When the harvester head tilts fully up, its cylinders end the travel. Should it swing a little further, the nose meets a steel stop on the upper frame. Design the bumper between them.

It sits on a sloping steel plate 7.9 thick. From the middle of that plate's front edge, two holes of 11 for M10 lie 36 to each side and 24 back. Openings in the plate begin 77 from the middle. The stop's face is 96 wide and 35 high, and can bring 11.5 kN. Steel must not meet steel, even after some wear.

Expect frost, water, oil and grit. The driver should be able to change the bumper with a hex key and a spanner. One per head, 60 heads a year.

The bumper has to give slightly, survive frost and oil, and wear instead of the steel. Acetal does this and takes up little water. At 60 a year, it is milled from plate, with no mould.

It measures 122 × 52 with corners of 10. It is wider than the stop's 96 and ends at 61 from the middle, short of the openings at 77. It reaches from 12 in front of the plate's edge to 40 behind, so the edge itself is covered.

Plastic creeps under a screw head. The holes are therefore 14, which leaves room for steel sleeves round the M10 screws to take the preload. Counterbores of 21 start 8 above the base. With a sleeve flange of 2 and a screw head of 10, the head ends at 20; the block is 22 thick, so 2 can wear away before steel shows.

On the stop's face less both counterbores, 11.5 kN makes about 4 MPa, which acetal bears easily.

CAD program (CadQuery, mm):

```python
"""Nose block."""

import cadquery as cq

BLOCK_BOLTS = [(-36, 24), (36, 24)]


def make_nose_block():
    return (
        cq.Workplane("XY")
        .center(0, 14)
        .rect(122, 52)
        .extrude(22)
        .edges("|Z")
        .fillet(10)
        .cut(cq.Workplane("XY").pushPoints(BLOCK_BOLTS).circle(14 / 2).extrude(22))
        .cut(
            cq.Workplane("XY", origin=(0, 0, 8))
            .pushPoints(BLOCK_BOLTS)
            .circle(21 / 2)
            .extrude(22 - 8)
        )
    )


result = make_nose_block()
```
